Gas enters and leaves the first stage of a vacuum pump through this plate. Datum: centre of its underside, x toward the inlet.

The plate below is a hexagon, 104 mm across flats. It carries rubber valve discs, 18.5 mm across with 10 mm flaps, at (17, -13) for inlet and (-17, 13) for outlet. The inlet flap shuts against this plate; the outlet flap opens 11° up into it. A 4 mm pin stands 5 mm proud at (22, 22).

Two G1/4 fittings enter the side faces 10 mm up. At +x, y = -13, a hose barb has 12 mm of thread and an O-ring 13 x 1.5 under its collar. At -x, y = 13, an elbow's thread lies 6.5 to 18.5 mm deep, with the same O-ring round its neck.

Above, a cover has six cups on radius 50.5, two on the y axis: 12.8 mm wide to 4.2 deep, then coned to 6.6 mm at 7 deep, each with an M5 screw of 1 kN. Another M5 passes the centre. Condensate must drain. Water, ethanol, acetone, 1 bar; 3,000 a year.

The vapour asks for PTFE, and that means milling from sintered stock with straight drillings. The plate is 20 mm thick, which puts the ports at half its height.

The inlet is a plain 6.5 mm hole, so the flap has a flat seat round it. The outlet flap opens into a pocket 2.2 mm deep, with two 4.5 mm holes in its floor.

Cross passages of 6.5 mm run 7.5 mm up. Their lowest line is at 4.25 mm and that of the port's core at 4.1, so the ports empty into them but for 0.15 mm. At the inlet, liquid then falls through the flap. At the outlet it falls through the pocket's holes onto the shut flap, 4.25 mm lower, and does not drain by itself: the pump must run on with room air until that has blown it out.

The barb's port has a 17 mm seat, 1.2 mm deep, for its O-ring. The elbow's port has a 15.6 mm seat, 4.2 mm deep, and is tapped to 21 mm.

Rooms for the cups are 13.2 mm wide. In plan they overlap the ports' threads by about 1 mm, so their floors are cones, which leave a wall between.

The part in build123d (millimetres):

```python
"""Front head plate."""

from math import cos, radians, sin, tan
from build123d import *

head_af = 104
head_r = 6
bolt_r = 50.5
bolt_hole = 5.5
head_t = 20
cup_d = 12.8
cup_room = (cup_d + 0.4, 4)  # in the head plate; its floor is a cone, which leaves a wall to the ports
guide_pin_d, guide_pin_len, guide_pin_at = 4, 10, 22  # the plates of a head go together one way only
valve_x = 17
valve_y = 13
pocket_size = (15, 11.5)
pocket_h = 2.2
gas_d, gas_z, side_hole_d, side_hole_x = 6.5, 7.5, 4.5, 5  # the passage lies level with its port's floor, which drains
pipe_d = 13.16
port_core, port_taps, port_runout, port_lead_in = 11.8, {1: 14.5, -1: 21}, 2.5, 16.8  # by the side: barb, elbow
port_seats = {1: [(17, 1.2)], -1: [(15.6, 4.2), (13.5, 6.5)]}  # O-ring 13 x 1.5: under the barb's collar, round the elbow's neck
DOWN = (Align.CENTER, Align.CENTER, Align.MAX)
CUT = Mode.SUBTRACT
bolts = [(bolt_r * sin(radians(a)), bolt_r * cos(radians(a))) for a in range(0, 360, 60)]
INLETS = (1, -1)  # front, rear: the side, along x, of the suction port; the delivery port lies opposite
valve_places = lambda inlet: [(inlet * valve_x, -valve_y), (-inlet * valve_x, valve_y)]  # suction, delivery
guide_pin = lambda inlet: (inlet * guide_pin_at, guide_pin_at)
head_ports = lambda inlet: [(inlet, -valve_y, head_af / 2 - valve_x + 3), (-inlet, valve_y, head_af / 2 - valve_x + 7)]  # side, y, depth of the passage


def turned(*points):
    """A solid of revolution about z, from (r, z) corners."""
    with BuildPart() as p:
        with BuildSketch(Plane.XZ):
            Polygon(*points, align=None)
        revolve(axis=Axis.Z)
    return p.part


def pin(d, z0, z1, draft=1):
    """A round pin of d at z0 that narrows toward z1."""
    return turned((0, z0), (d / 2, z0), (d / 2 - abs(z1 - z0) * tan(radians(draft)), z1), (0, z1))


def drilled(d, depth, thread=0, thread_len=0, point=118):
    """A blind hole along +z with the drill's point; threads are plain."""
    mouth = [(thread / 2, 0), (thread / 2, thread_len), (d / 2, thread_len)] if thread else [(d / 2, 0)]
    return turned((0, 0), *mouth, (d / 2, depth), (0, depth + d / 2 / tan(radians(point / 2))))


def hexagon(af, r=0, sides=6):
    with BuildSketch() as s:
        RegularPolygon(af / 2, sides, major_radius=False, rotation=30)
        if r:
            fillet(s.vertices(), r)
    return s.sketch


def valve_pocket(depth):
    """Sunk into z = 0: the room that a flap opens into, and two holes in its floor."""
    with BuildPart() as p:
        with BuildSketch():
            SlotOverall(*pocket_size)
        extrude(amount=-pocket_h)
        with GridLocations(2 * side_hole_x, 0, 2, 1):
            Cylinder(side_hole_d / 2, depth, align=DOWN)
    return p.part


inlet = INLETS[0]

suction, delivery = valve_places(inlet)
with BuildPart() as p:
    extrude(hexagon(head_af, head_r), head_t)
    Hole(bolt_hole / 2)
    with Locations(bolts):
        Hole(bolt_hole / 2)
        add(Pos(0, 0, head_t) * Rot(180, 0, 0) * drilled(*cup_room, point=90), mode=CUT)
    add(Pos(suction) * pin(gas_d, 0, gas_z, 0), mode=CUT)
    add(Pos(delivery) * Rot(180, 0, 0) * valve_pocket(gas_z), mode=CUT)
    add(Pos(guide_pin(inlet)) * drilled(guide_pin_d + 0.2, guide_pin_len / 2 + 1), mode=CUT)
    for side, y, depth in head_ports(inlet):
        add(Pos(side * head_af / 2, y, gas_z) * Rot(0, -90 * side, 0) * drilled(gas_d, depth), mode=CUT)
        with Locations(Pos(side * head_af / 2, y, head_t / 2) * Rot(0, -90 * side, 0)):
            add([drilled(port_core, port_taps[side] + port_runout, pipe_d, port_taps[side]), pin(port_lead_in, 0, 1, 45), *(pin(d, 0, deep, 0) for d, deep in port_seats[side])], mode=CUT)

result = p.part
```
